The rear tyres of a rice planter throw mud at the drive parts that stand on the beam behind them. A shield is wanted behind each tyre.

- It mounts on a 50 mm square beam that runs across the machine. The top of the beam has two M5 threads for each shield, 180 mm apart, on its centre line.
- The tyre is 130 mm wide, and its middle is 90 mm toward the machine's centre from the middle of the threads.
- Drive parts behind the shield reach up to 6 mm ahead of the beam's front face. The tyre comes no nearer than 160 mm ahead of that face.
- Cover at least 150 mm of height above the beam, and well past the tyre on both sides.
- Mud must not pile up on the beam.
- 600 a year; wet clods are the only load.

Wet clods ask for area, not strength, so this is one piece of 2 mm DC01 sheet, laser cut, bent and powder coated.

The shield is 530 mm wide near the top and 470 at its lower edge, centred on its screws. The tyre's inner edge lies 155 mm from that centre, so the sheet still runs 80 to 110 mm past it there, and further on the other side. It rises 174 mm above the beam and stands 19 mm ahead of the beam's front, 13 mm clear of the drive parts and far from the tyre.

It doesn't sit on the beam along its whole width. Two tabs, 32 mm wide, bend back on to the top and take the M5 screws. Between them the sheet ends 24 mm above the beam, so mud that gets behind can fall out. That leaves 150 mm of height covered, which is what was asked; a gap of 30 mm would leave 144 mm, 6 mm short.

The top edge is bent forward at 45° over 16 mm. That stiffens the long free edge and turns creeping mud back toward the wheel. The upper part's lower corners are rounded.

CAD program (CadQuery, mm):

```python
"""Mud guard.

x runs back, away from the tyre, and z up; y = 0 is midway between the screws. The beam's centre line is at x = -206, z = 82.
"""

import math
import cadquery as cq
from cadquery.selectors import NearestToPointSelector as Nearest

CLEAR = {3: 3.4, 4: 4.5, 5: 5.5, 6: 6.6, 8: 9, 10: 11, 12: 13.5, 16: 17.5}
POST = (50, 50, 2.5)
BEAM_AT = (-206, 82)
BEAM_TOP = BEAM_AT[1] + POST[1] / 2
MUD_GUARD, MUD_GUARD_T, MUD_GUARD_TABS = (-252, 530, 280), 2, (-90, 90)  # x, width, top


def make_mud_guard():
    x, width, top = MUD_GUARD
    t, bend = MUD_GUARD_T, 3
    low, half = BEAM_TOP + 24, width / 2
    back = BEAM_AT[0] + 15
    lip = t * math.sqrt(0.5)
    upper = top - 16 + t * math.tan(math.radians(22.5))

    # The bent sheet, seen on edge
    sheet = (
        cq.Workplane("XZ")
        .polyline([
            (x - 16, top), (x, top - 16), (x, BEAM_TOP), (back, BEAM_TOP),
            (back, BEAM_TOP + t), (x + t, BEAM_TOP + t), (x + t, upper), (x - 16 + lip, top + lip),
        ])
        .close()
        .extrude(half, both=True)
        .edges(Nearest((x, 0, top - 16)) + Nearest((x + t, 0, BEAM_TOP + t)))
        .fillet(bend)
        .edges(Nearest((x + t, 0, upper)) + Nearest((x, 0, BEAM_TOP)))
        .fillet(bend + t)
    )

    # The outline, seen from behind
    tabs = [corner for y in MUD_GUARD_TABS for corner in ((y - 16, low), (y - 16, 0), (y + 16, 0), (y + 16, low))]
    middle = (x - 30) / 2
    outline = (
        cq.Workplane("YZ")
        .workplane(offset=x - 30)
        .polyline([
            (30 - half, low), *tabs, (half - 30, low),
            (half, top - 30), (half, top + 5), (-half, top + 5), (-half, top - 30),
        ])
        .close()
        .extrude(30 - x)
        .edges(Nearest((middle, 30 - half, low)) + Nearest((middle, half - 30, low)))
        .fillet(15)
    )

    screws = (
        cq.Workplane("XY", origin=(0, 0, BEAM_TOP))
        .pushPoints([(BEAM_AT[0], y) for y in MUD_GUARD_TABS])
        .circle(CLEAR[5] / 2)
        .extrude(low - BEAM_TOP)
    )
    return sheet.intersect(outline).cut(screws)


result = make_mud_guard()
```
